- Yearly need: 8,000.
- The post stands beside a quadcopter's circuit boards and has two jobs: it is the nut for one screw of an arm root, and it carries a cross bar under the top plates.
- Below: a flat deck. An M3 screw comes up through it on the post's axis and enters 7 mm.
- Above: the cross bar's underside, 24 mm over the deck. The bar is 8 mm wide with round ends. An M3 screw enters 6 mm from above.
- Motor wires pass close by, so it should be slim.
- Load: in a crash, 150 N at the arm's tip pries on the lower screw with about 600 N.
- Light; outdoors.

The lower screw's pull is the load that matters. Over 7 mm of M3 thread, 600 N is 600 / (3.14 x 3 x 7) = 9 MPa of shear, so 6061-T6 is ample, and it turns quickly from bar.

The post is a plain 5 mm cylinder, 24 mm long. That leaves a 1 mm wall round the threads, keeps clear of the wires and sits fully on the 8 mm bar. A step or hexagon would take room, and the two screws can be tightened against each other.

A 2.5 mm hole runs through as the tapping drill. Threads 9 mm deep at both ends leave 2 and 3 mm beyond the screws, so neither bottoms before it clamps. Both ends are alike, so the post cannot be fitted upside down. Chamfers of 0.3 mm take off the sharp edges.

CAD program (FreeCAD, mm):

```python
"""Middle standoff."""

import FreeCAD as App
import Part
from FreeCAD import Vector

PLATE_T, ARM_T = 2, 5
Z_NOSE = 3  # the quadcopter rests on screw heads, 3 mm high, under its lowest plate
Z_ARM = Z_NOSE + PLATE_T
Z_DECK = Z_ARM + ARM_T
Z_FLOOR = Z_DECK + PLATE_T
NOSE_POST = 33
Z_TOP = Z_ARM + NOSE_POST
TAIL_POST = Z_TOP - Z_FLOOR
MID_POST = TAIL_POST - PLATE_T
POST_D, POST_THREAD, POST_CHAMFER = 5, 9, 0.3
M3_CORE = 2.5
length = MID_POST
d = POST_D

post = Part.makeCylinder(d / 2, length)
post = post.makeChamfer(POST_CHAMFER, [e for e in post.Edges if isinstance(e.Curve, Part.Circle)])
post = post.cut(Part.makeCylinder(M3_CORE / 2, length))
for z in (0, length - POST_THREAD):
    post = post.cut(Part.makeCylinder(1.5, POST_THREAD, Vector(0, 0, z)))  # M3

result = post
Part.show(result)
```
